At each end of a saw's beam a spring roller winds up the cloth that covers the slideways, under a sheet roof. This part stands on the beam's flank and carries one end of the roller and one side of the roof.

Take the beam's end and top edge as zero. The roller's axle, 540 mm long like the beam is wide and tapped M8 in both ends, lies 180 mm beyond the end and 47.8 above the top; fully wound it is 90 mm across. The roof's underside lies 100 above the top. The roof's own side cheek starts 222 beyond the end. A fitter may step on the roof's outer end, 290 beyond the beam: allow 1,000 N there, all on one side. It is splashed with slurry. Make 400 a year.

The part is a short cantilever, so I use a flat bar on edge: mild steel, 460 x 130 x 20 mm. It laps the beam by 240 mm in length and 30 in height, and ends 2 mm short of the roof's cheek. Its top carries the roof 7 mm above the full roller.

Two M10 screws, 195 mm apart, hold it to the flank. With 1,000 N at the roof's end, 413 mm from their middle, they take 413 / 195 = 2.1 kN as a couple and 0.5 kN each from the load itself. That is about 45 N/mm² in the thread. The bar, 130 mm deep, stays below 10.

The lap is that long for the sake of grip. Tightened to 25 kN, at a friction of 0.15, each screw grips 3.8 kN, and must hold 2.1 + 0.5 = 2.6. With a lap of 90 mm and the screws 45 apart it would have to hold 8: the bar would slip, and with 1 mm of play in the holes the roof's end could sink 338 / 45 = 7.5 mm. Bar and flank stay bare where they meet, and the seam is sealed against the slurry once the bar is on.

Of the beam's designer I ask two things at each of the four bars: the inner M10 thread 220 mm from the beam's end instead of 70, and no paint on the flank under the lap. The outer thread stays at 25.

A 9 mm hole takes the screw into the roller's axle. Two M6 threads in the top edge hold the roof, so it lifts off without disturbing the roller. Bright bar is flat enough as bought; it is only sawn, drilled and tapped, then painted against the slurry, with the lap masked.

The model, in FreeCAD:

```python
"""Hood bar. x runs outward from its inner end, which lies 240 inside the beam's end; y = 0 is the middle of its thickness, and z = 0 the beam's top edge."""

import FreeCAD as App
import Part
from FreeCAD import Vector

PITCH = {6: 1, 8: 1.25, 10: 1.5, 12: 1.75, 16: 2, 20: 2.5, 24: 3}  # ISO coarse threads
CLEARANCE = {5: 5.5, 6: 6.6, 8: 9, 10: 11, 12: 13.5, 16: 17.5, 20: 22, 24: 26}  # ISO 273 medium
FRONT = Vector(0, -1, 0)
DOWN = Vector(0, 0, -1)
HOOD_BAR_L, HOOD_BAR_W, HOOD_BAR_H, HOOD_BAR_LAP, HOOD_SCREW_X, HOOD_TOP_SCREW_X = 460, 20, 100, 30, (20, 215), (190, 350)  # the flank's screws stand far apart, so that their grip holds a fitter on the roof's end
ROLLER_X, ROLLER_D = 420, 90  # under each hood a spring roller winds up the cloth that covers ways and rack
CLOTH_T = 0.8
CLOTH_GAP = 2


def passing(points, along, thread, depth):
    """Clearance holes for screws."""
    return [Part.makeCylinder(CLEARANCE[thread] / 2, depth + 2, p - along, along) for p in points]


def tapped(points, along, thread, depth):
    core, deep = drill_size(thread, depth)
    holes = []
    for p in points:
        hole = Part.makeCylinder(thread / 2, depth + 1, p - along, along)
        drilled = Part.makeCylinder(core / 2, deep, p, along)
        tip = Part.makeCone(core / 2, 0, 0.3 * core, p + along * deep, along)
        holes.append(hole.multiFuse([drilled, tip]).removeSplitter())
    return holes


def drill_size(thread, depth):
    """Diameter and depth of the drill that goes first."""
    pitch = PITCH[thread]
    return round(thread - pitch + 0.01, 1), depth + 2 * pitch


ROLLER_Z = CLOTH_GAP + CLOTH_T + ROLLER_D / 2
HOOD_TOP_THREADS = tapped([Vector(x, 0, HOOD_BAR_H) for x in HOOD_TOP_SCREW_X], DOWN, 6, 12)
HOOD_BAR_HOLES = (passing([Vector(x, HOOD_BAR_W / 2, -HOOD_BAR_LAP / 2) for x in HOOD_SCREW_X], FRONT, 10, HOOD_BAR_W)
                  + passing([Vector(ROLLER_X, HOOD_BAR_W / 2, ROLLER_Z)], FRONT, 8, HOOD_BAR_W)
                  + HOOD_TOP_THREADS)

bar = Part.makeBox(HOOD_BAR_L, HOOD_BAR_W, HOOD_BAR_LAP + HOOD_BAR_H, Vector(0, -HOOD_BAR_W / 2, -HOOD_BAR_LAP))
result = bar.cut(HOOD_BAR_HOLES)
Part.show(result)
```
